A rope drive needs a fixed anchor at one end of its rope's run. There are three such drives in a product and 40 products a year, so 120 pieces.

The rope is 0.5 mm stainless, laced to and fro so that six strands share the pull. Three bights go round this anchor. Together the strands pull sideways with up to 185 N, and the pull varies as the drive works.

The anchor stands in a round pocket, 18 mm across and 8 mm deep, in an aluminium wheel in two of the drives and in an aluminium plate in the third. Take the pocket's floor as the datum. The wheel's rim rises to 14 mm and the plate's to 16 mm, and the anchor must stay below both. The floor is 6 mm thick, with a countersunk M4 hole at its centre, and the screw comes from below. The technician lays the rope in by hand, so there must be room round the anchor, and a slack bight must not slip off.

The rope wants a smooth, round, hard-wearing surface and something to keep it there. That is a small spool, turned from 303 stainless bar, which won't corrode against the stainless rope.

The core is 9 mm across, 18 rope diameters, and 9 mm long, so the three bights lie side by side. Flanges of 12 mm stand 1.5 mm over the core, three rope thicknesses, and hold a slack bight. They leave 3 mm all round in the pocket for laying the rope.

The spool is 12 mm high and so stays 2 mm under the top of the wheel's rim. An M4 thread runs through it; a 14 mm screw crosses the 6 mm floor and engages 8 mm. With the pull about 6 mm above the floor, the tipping moment is 185 x 0.006 = 1.1 N m, which the screw's clamping on the 12 mm foot resists.

The part in CadQuery (millimetres):

```python
"""Bollard."""

import cadquery as cq

SPOOL_D, SPOOL_CORE = 12, 9  # diameters of flanges and core
BOLLARD_H = 12
BOLLARD_FLANGE = 1.5


def make_bollard():
    """Three bights of the rope go round its core; z = 0 is its foot, on the pocket's floor."""
    low, high = BOLLARD_FLANGE, BOLLARD_H - BOLLARD_FLANGE
    return (
        cq.Workplane("XZ")
        .polyline([
            (4 / 2, 0),
            (SPOOL_D / 2 - 0.3, 0),
            (SPOOL_D / 2, 0.3),
            (SPOOL_D / 2, low),
            (SPOOL_CORE / 2, low),
            (SPOOL_CORE / 2, high),
            (SPOOL_D / 2, high),
            (SPOOL_D / 2, BOLLARD_H - 0.3),
            (SPOOL_D / 2 - 0.3, BOLLARD_H),
            (4 / 2, BOLLARD_H),
        ])
        .close()
        .revolve(360, (0, 0, 0), (0, 1, 0))
    )


result = make_bollard()
```
